- A live brass ring turns in front of an earthed steel plate and carries 400 A of plasma cutting current. This part keeps the two from facing each other, so that brush dust or a spark can't bridge them.
- Datum: the turning axis, and the front face of the steel plate.
- The plate has a round recess for it, 502 mm in radius and 2 mm deep.
- A felt seal lies in the same recess, out to radius 439.
- The brass ring spans radius 444 to 496 and runs 4 mm ahead of the plate's face.
- Four carbon brushes, 30 mm across, come forward through 37 mm holes in the plate. They stand at radius 462, at 101, 109, 131 and 139 degrees from the horizontal.
- It doesn't move and bears no load. Conductive dust, some heat.
- Ten a year.

Insulation that stays flat near hot parts points to glass-cloth phenolic laminate. It is routed from 2 mm sheet under vacuum. A laser would char the edges, and charred edges conduct.

The ring fills the recess flush, so the 4 mm gap to the turning brass stays as it is. Its outer radius of 501.5 leaves 0.5 mm to the recess's wall, and its inner radius of 440 leaves 1 mm to the felt. Between them it covers the whole width of the brass ring.

Only the brushes come through. Their holes are 32 mm, which gives each brush 1 mm all round. Because the steel's holes are 37 mm, the laminate also overhangs their edges by 2.5 mm, and no earthed corner is bare beside a live brush.

There are no screw holes, since a screw would put metal back where the shield removes it. The flat back gives ample area for glue.

The part in CadQuery (millimetres):

```python
"""Slip ring shield. It fills the carriage plate's recess outside the felt, so that the slip ring faces no earthed metal.
Its origin lies on the turning axis. z = 0 is the recess's floor, 2 behind the plate's front face, and z points toward the slip ring."""

import math
import cadquery as cq


def sin(degrees):
    return math.sin(math.radians(degrees))


def cos(degrees):
    return math.cos(math.radians(degrees))


def polar(radius, angle):
    return (radius * cos(angle), radius * sin(angle))


RECESS_R, RECESS_DEPTH = 502, 2  # machined into the plate's front face
BRUSH_R = 462
BRUSH_ANGLES = (139, 131, 109, 101)
BRUSHES = [polar(BRUSH_R, a) for a in BRUSH_ANGLES]
SHIELD_T = RECESS_DEPTH
SHIELD_HOLE = 32
SHIELD_PLAY = 0.5
INSULATOR_R = 440

SHIELD_R = (INSULATOR_R, RECESS_R - SHIELD_PLAY)

shield = (
    cq.Workplane("XY")
    .circle(SHIELD_R[1])
    .circle(SHIELD_R[0])
    .pushPoints(BRUSHES)
    .circle(SHIELD_HOLE / 2)
    .extrude(SHIELD_T)
)

result = shield
```
